In a finger exerciser, the bending of the middle finger's middle joint is driven by a coupler that swings this rocker through about 82°. It turns on a 3 mm pin at (0, 0). The coupler's 3 mm pin is at (6.0, −10.4), and a 3 mm pin at (23.5, 0) passes the motion on. All three neighbours lie behind it. They take 5.1 mm of the pins' 10 mm shoulders, and 0.2 mm must remain as end play. In front of the rocker's edge a parallel bar closes in to y 3.85 with the finger straight, and it should be met between 1 and 2° later, at y 3.46 to 3.07. Against a locked joint the coupler can push with 110 N at an effective lever of 6 mm. The pins are greased and the room is dry. Only 20 a year are made, one for each device.

With three parallel pins and no load along them, a flat plate does the work. It is printed lying down in PLA, so no load peels the layers apart, and 20 a year pay for no tool. Its thickness of 4.7 mm uses up what the shoulders leave.

The body is 6.6 mm wide. Its edge at y 3.3 passes the closing bar by 0.55 mm and lands on it 1.4° past straight. The coupler's lug has the same width. Beside its hole, (6.6 − 3.03) × 4.7 = 16.8 mm² carry 110 N at 6.5 MPa. As the coupler lies behind the plate, its push also bends the lug sideways. Their middles are 4.9 mm apart, and each takes about half of that: 110 N × 2.45 mm = 0.27 N m, which on (6.6 − 3.03) × 4.7² / 6 = 13.1 mm³ adds 21 MPa. The sum of 27 MPa stays below PLA's 45.

A web fills the corner between lug and bar. Where it fades out, the 0.66 N m leave 28 N at the far pin. Over 11.6 mm that bends the 34 mm³ section to about 10 MPa, well below PLA's 45. All three holes are reamed to 3.03 mm, with a small lead-in where the screws enter.

The part in CadQuery (millimetres):

```python
"""Middle coupled rocker."""

import math
import cadquery as cq

PITCH = 23.5                    # between the holes of a bar
BAR_W, BAR_T = 6.6, 4.7
EDGE = 0.3                      # chamfer on printed edges
PIVOT_D = 3.03                  # reamed H7 in both layers and greased: 0.03 to 0.065 of play
COUPLED_LUG_R = 12
LUG_ANGLE = -60


def polar(radius, angle):
    return radius * math.cos(math.radians(angle)), radius * math.sin(math.radians(angle))


lug = polar(COUPLED_LUG_R, LUG_ANGLE)
root = 9.5
holes = [(0, 0), (PITCH, 0), lug]

# A bar along x, with a hole at each pitch; a lug is blended into it between its first hole and root.
bar = cq.Workplane("XY").center(PITCH / 2, 0).slot2D(PITCH + BAR_W, BAR_W).extrude(BAR_T)
web = cq.Workplane("XY").polyline([(0, 0), lug, (root, 0)]).close().offset2D(BAR_W / 2).extrude(BAR_T)

result = (
    bar.union(web)
    .faces("<Z or >Z").edges().chamfer(EDGE)
    # The rim where the screw enters takes a lead-in; the other rim stays square, and bears.
    .faces(">Z").workplane(origin=(0, 0, BAR_T))
    .pushPoints(holes)
    .cskHole(PIVOT_D, PIVOT_D + 2 * EDGE, 90)
)
```
